Wanted: the bearing for a digging head that is raised and lowered a few dozen times a day, by 11° and at about half a degree a second.

- Shaft: a stainless stub, 39.9 mm in diameter, ending 16 mm outside the bracket's inner face.
- Bracket: 10 mm steel with a 52.3 mm hole. A 42 mm slot runs from the hole to the front edge; the stub comes in through it, and the bearing must follow from outside and lock it in.
- The bracket has three M6 threads on a 72 mm circle, at top, rear and bottom.
- A shoulder on the stub stands 2 mm inside the bracket's inner face. The head may float sideways by about 1 mm at each end.
- Load 2.2 kN radial. Sand and sea water, and no greasing.
- 60 a year.

Slow, small swings under modest load suit a plain plastic bush. Acetal runs dry on stainless steel and ignores salt water, where a rolling bearing would need seals and would wear in one spot.

It is turned from rod with a 40 mm bore, which gives 0.1 mm of clearance. The sleeve is 52 mm outside: it drops into the bracket's hole but can't pass the 42 mm slot, so it locks the stub in. The bore runs through sleeve and flange, 17 mm in all, to the end of the stub. That makes 2,200 / (40 × 17) = 3.2 MPa.

The sleeve is 11 mm long and stands 1 mm proud of the bracket's inner face. The stub's shoulder therefore meets plastic after 1 mm of float and never rubs on the steel. The 88 mm flange is 6 mm thick and has three 6.6 mm holes for the bracket's threads. Chamfers of 0.5 mm help it over the stub.

The model, in CadQuery:

```python
"""Pivot bush. Z = 0 is the bracket's outer face, 10 outside its inner face; Z points outward, X to the front."""

import cadquery as cq

PLATE_T = 5
LUG_T = 10
SIDE_Y = 325
TRUNNION_D = 40
TRUNNION_PCD = 72
TRUNNION_BOSS = 18
PIVOT_Y, BUSH_D, BUSH_FLANGE, PIVOT_PLAY = 350, 52, 6, 1
CLEAR = {3: 3.4, 4: 4.5, 5: 5.5, 6: 6.6, 8: 9, 10: 11, 12: 13.5, 16: 17}

TRUNNION_ANGLES = (90, 180, 270)


def make_pivot_bush():
    reach = PIVOT_Y + LUG_T - SIDE_Y - PLATE_T - TRUNNION_BOSS - PIVOT_PLAY
    bush = (
        cq.Workplane("XZ")
        .polyline([
            (TRUNNION_D / 2, -reach),
            (BUSH_D / 2, -reach),
            (BUSH_D / 2, 0),
            (88 / 2, 0),
            (88 / 2, BUSH_FLANGE),
            (TRUNNION_D / 2, BUSH_FLANGE),
        ])
        .close()
        .revolve(360, (0, 0), (0, 1))
        .faces("<Z or >Z")
        .edges()
        .chamfer(0.5)
    )
    holes = (
        cq.Workplane("XY")
        .polarArray(TRUNNION_PCD / 2, TRUNNION_ANGLES[0], TRUNNION_ANGLES[-1] - TRUNNION_ANGLES[0], len(TRUNNION_ANGLES))
        .circle(CLEAR[6] / 2)
        .extrude(LUG_T, both=True)
    )
    return bush.cut(holes)


result = make_pivot_bush()
```
